Design the wall segment by which a wooden butter churn is steadied and lifted. It fills 15° of a conical ring of segments 12 mm thick and 322 mm high, with an outer radius of 100 mm at the foot and a lean of 5° inward. Its side faces meet neighbours in planes through the axis. With heights from the foot, steel hoops 19 mm wide and 1 mm thick lie round the ring at 53, 228 and 305 mm; during assembly the lower two hang slack, 21 mm higher. The floor's rim enters at 25 mm, with two 20° bevels meeting in a 2 mm nose at radius 88.8 mm. One hand lifts with up to 200 N. Nothing may reach further than 150 mm from the axis, and no metal may touch the cream inside. The wood gets soaked and scalded. Yearly need: 1,000.

A handle screwed on would put metal through a wet wall, so grip and segment are one piece of beech, routed from a plank with the grain along the grip.

The middle hoop has to pass between hand and wall. The opening is therefore 79 mm long and 22.5 mm deep, which leaves about 21 mm for fingers over the hoop and room for it to hang slack. The grip is 12.5 mm deep and about 21 mm wide, with 1.5 mm chamfers, and ends 117 mm from the axis.

The arms cross the grain, so they are deep. The upper one is 24 mm high; alone under 200 N, pulled straight up at the middle of the leaning grip, it sees 200 × 30 / 1,860 mm³ = 3.2 MPa, against about 5 MPa at which soaked beech splits (dry, about 7 MPa). The lower arm runs into the wall in a 110 mm sweep. Its thinnest place is 8 mm, at the opening's lower outer corner, where the force runs nearly along the grip and the lever is under 1 mm, or 4 mm if the hand pulls in line with the grip.

CAD program (CadQuery, mm):

```python
"""Handle stave."""

from math import atan, cos, degrees, radians, sin, tan
import cadquery as cq

FOOT_R = 100
HEIGHT = 322
TAPER = 5  # degrees a side
SLOPE = tan(radians(TAPER))
WALL = 12
HANDLE_SPAN = 15  # degrees of the ring that the handle stave takes
BOTTOM_T = 14  # quarter-sawn, so that it swells least
CROZE_Z = 25
CROZE_DEPTH = 3
NOSE_R = 2
RIM_BEVEL = 20  # degrees on each face
BOTTOM_R = FOOT_R - SLOPE * CROZE_Z - WALL + CROZE_DEPTH
GRIP_OUT = 35
GRIP_TOP, GRIP_KNEE, GRIP_END = 286, 192, 136
CORNER_R, KNEE_R, SWEEP_R = 14, 25, 110
ROOT_R = 3  # where the arm meets the wall
EYE_OUT, EYE_LOW, EYE_TOP = 22.5, 183, 262
EYE_R, EYE_CORNER_R = 13, 6
GRIP_CHAMFER = 1.5
RUN_OUT = 2  # the chamfer fades away this far off the wall
FLOOR_Z = CROZE_Z + BOTTOM_T / 2


def tub_r(z):
    return FOOT_R - SLOPE * z


def stave_seat(span):
    """Where a stave stands on the tub's +x side. Its two outer edges lie in its own YZ plane."""
    chord = cos(radians(span / 2))
    return cq.Location((FOOT_R * chord, 0, 0), (0, 1, 0), -degrees(atan(SLOPE * chord)))


def bottom_section():
    """Half the bottom, at its height in the tub: two bevels meet in a round nose."""
    tip = BOTTOM_R - NOSE_R + NOSE_R / sin(radians(RIM_BEVEL))
    heel = tip - BOTTOM_T / 2 / tan(radians(RIM_BEVEL))
    low = FLOOR_Z - BOTTOM_T
    return (
        cq.Sketch()
        .polygon([(0, low), (heel, low), (tip, CROZE_Z), (heel, FLOOR_Z), (0, FLOOR_Z), (0, low)])
        .vertices(">X")
        .fillet(NOSE_R)
        .reset()
    )


def make_stave(span):
    """A slice of the wall: both joint faces point at the tub's axis."""
    croze = cq.Workplane("XZ").placeSketch(bottom_section()).revolve(span, (0, 0, 0), (0, 1, 0))
    stave = (
        cq.Workplane("XZ")
        .polyline([(FOOT_R - WALL, 0), (FOOT_R, 0), (tub_r(HEIGHT), HEIGHT), (tub_r(HEIGHT) - WALL, HEIGHT)])
        .close()
        .revolve(span, (0, 0, 0), (0, 1, 0))
        .cut(croze)
        .rotate((0, 0, 0), (0, 0, 1), -span / 2)
    )
    return cq.Workplane(obj=stave.val().moved(stave_seat(span).inverse))


def handle_corners(wall=0):
    """Corners (out, along, radius) of the handle and of its eye, on a wall whose face stands at x = wall."""
    end = GRIP_END + wall * (GRIP_KNEE - GRIP_END) / GRIP_OUT
    grip = [(wall, end, SWEEP_R), (GRIP_OUT, GRIP_KNEE, KNEE_R), (GRIP_OUT, GRIP_TOP, CORNER_R), (wall, GRIP_TOP, ROOT_R)]
    eye = [(wall, EYE_LOW, EYE_R), (wall, EYE_TOP, ROOT_R), (EYE_OUT, EYE_TOP, EYE_R), (EYE_OUT, EYE_LOW, EYE_CORNER_R)]
    return grip, eye


def handle_outline(wall=0):
    grip, eye = handle_corners(wall)
    outline = (
        cq.Sketch()
        .polygon([(-WALL, 0), (wall, 0), *[corner[:2] for corner in grip], (wall, HEIGHT), (-WALL, HEIGHT), (-WALL, 0)])
        .polygon([corner[:2] for corner in eye + eye[:1]], mode="s")
    )
    for out, along, radius in grip + eye:
        corner = cq.selectors.NearestToPointSelector((out, along, 0))
        outline = outline.vertices(corner).fillet(radius).reset()
    return outline


def cheeks():
    """The space between the side faces of the handle: they rise square from the stave's edges."""
    edge = stave_seat(HANDLE_SPAN).inverse * cq.Location((0, 0, 0), (0, 0, 1), HANDLE_SPAN / 2)
    foot, top = ((edge * cq.Location((tub_r(z), 0, z))).toTuple()[0] for z in (0, HEIGHT))
    return (
        cq.Workplane("YZ")
        .polyline([(-foot[1], foot[2]), (foot[1], foot[2]), (top[1], top[2]), (-top[1], top[2])])
        .close()
        .extrude(2 * GRIP_OUT, both=True)
    )


arm_outline = handle_outline().push([(-WALL / 2, HEIGHT / 2)]).rect(WALL, HEIGHT, mode="s").reset()
arm = cq.Workplane("XZ").placeSketch(arm_outline).extrude(GRIP_OUT, both=True)

handle = (
    cq.Workplane("XZ")
    .placeSketch(handle_outline(RUN_OUT))
    .extrude(GRIP_OUT, both=True)
    .intersect(cheeks())
    .faces("<Y or >Y")
    .edges()
    .chamfer(GRIP_CHAMFER)
    .intersect(arm)
)

result = handle.union(make_stave(HANDLE_SPAN))
```
